Design the small piece that ties a door stay to the back of a steel door plate. The stay is a flat bar, 2.66 mm thick, with an M4 stud standing up from it. A 0.8 mm washer lies on the bar, and this piece sits on the washer. The stud must turn freely in it as the door swings through 98 degrees.

From the door's hinge axis, the stud is 91 mm to the right. It is 14 mm behind the door plate's rear face. It stands 9.3 mm above the bar and takes a lock nut 5 mm high, which is turned with a spanner and left 0.3 mm clear of this piece; its insert locks it. When the door shuts, the piece passes into a doorway that spans 52 to 316 mm right of the axis.

At the door's stop the stay pulls with 161 N: 137 N towards the hinge and 84 N straight away from the door plate. The cabinet's inside must stay dark. Yearly need is 1,500.

The stay pulls partly along the door and partly off it, at a point 14 mm behind the plate. A plain angle handles both. One leg lies on the door plate, where it is spot welded, and the other stands back level over the stay.

The angle is laser cut and bent from 2.66 mm DC01. It is 30 mm wide, so the 137 N acts in the level leg's own plane, where it is stiff. The 84 N tries to peel the upright away. Taking its full height as the lever, from the middle of the stay to its top, gives 84 x 26/(30 x 2.66²/6) = 62 MPa. The 137 N also twists the welded joint, which is to be tested.

The upright is 24 mm high, and the level leg runs 21 mm back, 7 mm past the stud. About 11 mm remains between the stud's axis and the upright, enough for the nut. The hole is 4.3 mm, so the M4 stud turns in it. Black powder coat avoids reflections.

The part in build123d (millimetres):

```python
"""Stay bracket, drawn in its place in the cabinet: x to the right, y to the rear, z up from the bench.

The door's hinge axis is at x = -176, the door plate's rear face at y = -7 and the top of the stay's bar at z = 297.66.
The hole is cut at the nut's place, which the list below leaves out: PLACES["Stay nut"] = [Pos(-85, 7, 301.42)].
"""

from build123d import *

CUT = Mode.SUBTRACT
T = 1.21
THICK = 2.66
GAP = 7
HINGE_Z = (295, 465)
WASHER = 0.8
RIB = (20, 24)  # the second is the height of the upright
STAY_AT = (-85, 7)
STAY_Z = HINGE_Z[0]


def outline(points, grow=0):
    """A face through corners (x, y, radius); a point without a radius is the middle of an arc."""
    if sum(p[0] * q[1] - p[1] * q[0] for p, q in zip(points, points[1:] + points[:1])) < 0:
        points = points[:1] + points[:0:-1]
    ring = points + points[:1]
    wire = Wire([Edge.make_line(p[:2], q[:2]) if len(q) == 3 else Edge.make_three_point_arc(p[:2], q, ring[k + 2][:2])
                 for k, (p, q) in enumerate(zip(ring, ring[1:])) if len(p) == 3])
    face = Face(wire.offset_2d(grow, Kind.INTERSECTION) if grow else wire)
    for x, y, r in (p for p in points if len(p) == 3 and p[2]):
        face = face.fillet_2d(r + grow, [face.vertices().sort_by_distance((x, y, 0))[0]])
    return face


def slab(points, z0, z1, plane=Plane.XY, grow=0):
    return Solid.extrude(plane.offset(z0) * outline(points, grow), plane.z_dir * (z1 - z0))


def holes(places, d, long=16):
    return [p * Solid.make_cylinder(d / 2, long, Plane.XY.offset(-long / 2)) for p in places]


def strip(path, z0, z1, plane, t=T):
    """Sheet bent along a path, with the metal on its left, from z0 to z1 across."""
    ways = [(Vector(q) - Vector(p)).normalized() for p, q in zip(path, path[1:])]
    near, far = [], []
    for p, a, b in zip(path, ways[:1] + ways, ways + ways[-1:]):
        turn, out = a.cross(b).Z, Vector(p) + Vector(0, 0, 1).cross(a + b) * t / (1 + a.dot(b))
        near.append((*p, 0 if a is b else 2 * t if turn > 0 else t))
        far.append((out.X, out.Y, 0 if a is b else t if turn > 0 else 2 * t))
    return slab(near + far[::-1], z0, z1, plane)


def sheet(parts, *cuts):
    """One blank: its panels and flanges, less the openings and holes."""
    with BuildPart() as part:
        add(parts)
        for cut in cuts:
            add(cut, mode=CUT)
    return part.part


def clear(*names, d=4.5):
    return holes([p for name in names for p in PLACES[name]], d, 14)


P = PLACES = {name: [Pos()] for name in ("Plinth", "Socket panel", "Deck", "Front plate", "Right wall", "Left wall", "Roof", "Back plate", "Slider guide", "Mast", "Camera arm",
                                         "Camera channel", "Door plate", "Tray", "Drawer plate", "Cover", "Reflector", "UV glass", "Glass frame", "Glass pad", "Glass joint",
                                         "Sill rail", "Jamb plate", "Stay", "Stay bracket", "Front bead", "Rear bead", "Floor bead")}

(x, y), z = STAY_AT, STAY_Z + THICK + WASHER

result = sheet(strip([(-GAP, z + RIB[1]), (-GAP, z), (y + 7, z)], x - 15, x + 15, Plane.YZ, THICK), clear("Stay nut", d=4.3))
```
